Corner post of a welded steel frame in a kitchen machine; one a year. Heights are from its foot, sides from its vertical axis.

- It stands on a steel base tube. The rear top rail lies on its upper end, 359.8 mm up.
- The rear cover bears 10 mm behind the axis and is held by M4 screws at 66 and 246 mm. The upper one has a toothed washer and also earths the cover to the post.
- The right cover bears 10 mm to the right, with M4 screws at 46 and 326 mm.
- The flange of an electrical tray bears 10 mm in front, with M4 screws at 121 and 346 mm.
- All screws come from outside and are undone for service. The inside can't be reached once the frame is welded.
- Load: at most a quarter of the machine's 38 kg, 93 N downward.

Three neighbours bear 10 mm from the axis, so a 20 mm square tube meets them all without packing. S235 welds to base and rail.

The wall is 1.2 mm. Its section of about 85 mm² carries 93 N at 1.1 MPa, but 1.2 mm is too thin for a lasting M4 thread. As nobody can hold a nut inside, each screw gets a blind rivet nut. That makes six 6 mm holes, two in each of three faces. Each hole is countersunk to 7 mm, so that the nut's small head lies flush and the sheet stays flat on the post.

The given heights keep nuts in neighbouring faces at least 20 mm apart. At one height two nuts would meet inside the tube.

The tube is sawn square to 359.8 mm, drilled on the drill press and powder coated with the frame. The six holes and their countersinks are plugged for coating, because powder there would narrow the holes for the nuts and could insulate the rear cover's earth screw from the steel. The nuts go in after coating, against bare metal.

The model, in CadQuery:

```python
"""Right rear post."""

import cadquery as cq

SKIN = 1.2  # covers
TUBE, TUBE_WALL, TUBE_R = 20, 1.2, 3
BEAM = 50
RIVET_HOLE = 6
ROOF = 435
FOOT_H = 4
BASE_TOP = FOOT_H + BEAM
EAVE = ROOF - SKIN
RAIL_LOW = EAVE - TUBE
POST_L = RAIL_LOW - BASE_TOP

# heights of the screws above the floor
RIGHT_WALL_SCREWS = (100, 380)
REAR_SCREWS = (120, 300)
TRAY_SCREWS = (175, 400)

bore = TUBE - 2 * TUBE_WALL
inside = cq.Workplane("XY").rect(bore, bore).extrude(POST_L).edges("|Z").fillet(TUBE_R - TUBE_WALL)
tube = cq.Workplane("XY").rect(TUBE, TUBE).extrude(POST_L).edges("|Z").fillet(TUBE_R).cut(inside)

# M4 rivet nuts
right = cq.Workplane("YZ").workplane(offset=TUBE / 2)
back = cq.Workplane("ZX").workplane(offset=TUBE / 2)
front = cq.Workplane("XZ").workplane(offset=TUBE / 2)
tube = (
    tube.copyWorkplane(right)
    .pushPoints([(0, z - BASE_TOP) for z in RIGHT_WALL_SCREWS])
    .cskHole(RIVET_HOLE, RIVET_HOLE + 1, 90, depth=2 * TUBE_WALL)
    .copyWorkplane(back)
    .pushPoints([(z - BASE_TOP, 0) for z in REAR_SCREWS])
    .cskHole(RIVET_HOLE, RIVET_HOLE + 1, 90, depth=2 * TUBE_WALL)
    .copyWorkplane(front)
    .pushPoints([(0, z - BASE_TOP) for z in TRAY_SCREWS])
    .cskHole(RIVET_HOLE, RIVET_HOLE + 1, 90, depth=2 * TUBE_WALL)
)

result = tube
```
